Three gears in a toy tank's gearbox turn on fixed pins, and one pin must serve all three places, 300,000 a year. From the face against which the pin stops, two of the places have 1.96 mm holes in plastic from 0 to 2 and from 19.8 to 21.8 mm, then a 2.04 mm slot in a post from 22.1 to 24.1 mm that must locate the tip; a gear of 2.1 mm bore runs between the holes and presses with 35 N, 15.8 mm along. In the third place the pin itself keeps a gear from sliding off: the gear starts at 0.2 mm, and the 1.96 mm holes follow from 10.2 to 12.2 and from 22.2 mm to a floor at 24 mm. Behind the stop face there is 0.9 mm of room everywhere.

A length of 24 mm suits every place: it reaches almost through the locating post in two of them and meets the floor of the blind hole in the third. That leaves one piece to make and no wrong one to pick up.

The shank is 2 mm C45 wire. The gears turn freely on it with their 2.1 mm bores, and it is 0.04 mm tight in the frames' holes. The 35 N act between holes 17.8 mm apart, 4 mm from the nearer one, which bends the pin with 110 N mm and stresses it to about 140 MPa. The steel bears that easily.

A head 3.6 mm across and 0.6 mm thick stops the pin at the frame, or holds the gear where the pin ends in a blind hole. It leaves 0.3 mm of the room behind. Head and 0.3 mm point are formed in one blow, so cold heading wastes nothing.

The part in FreeCAD (millimetres):

```python
"""Gear pin."""

import FreeCAD as App
import Part
from FreeCAD import Vector

PIN_D = 2
PIN_L = 24
PIN_HEAD_D = 3.6
PIN_HEAD_T = 0.6
POINT = 0.3  # the chamfer on the pin's tip and on the outer edge of its head


def stepped(steps):
    """The half section of a headed wire, from (diameter, from, to) along it; both ends are pointed."""
    (r0, z0), *middle, (r1, z1) = [(d / 2, z) for d, start, end in steps for z in (start, end)]
    return [(0, z0), (r0 - POINT, z0), (r0, z0 + POINT), *middle, (r1, z1 - POINT), (r1 - POINT, z1), (0, z1)]


PIN_STEPS = [(PIN_HEAD_D, -PIN_HEAD_T, 0), (PIN_D, 0, PIN_L)]

points = [Vector(r, 0, z) for r, z in stepped(PIN_STEPS)]
profile = Part.Face(Part.makePolygon(points + [points[0]]))
wire = profile.revolve(Vector(0, 0, 0), Vector(0, 0, 1), 360)

result = wire
Part.show(result)
```
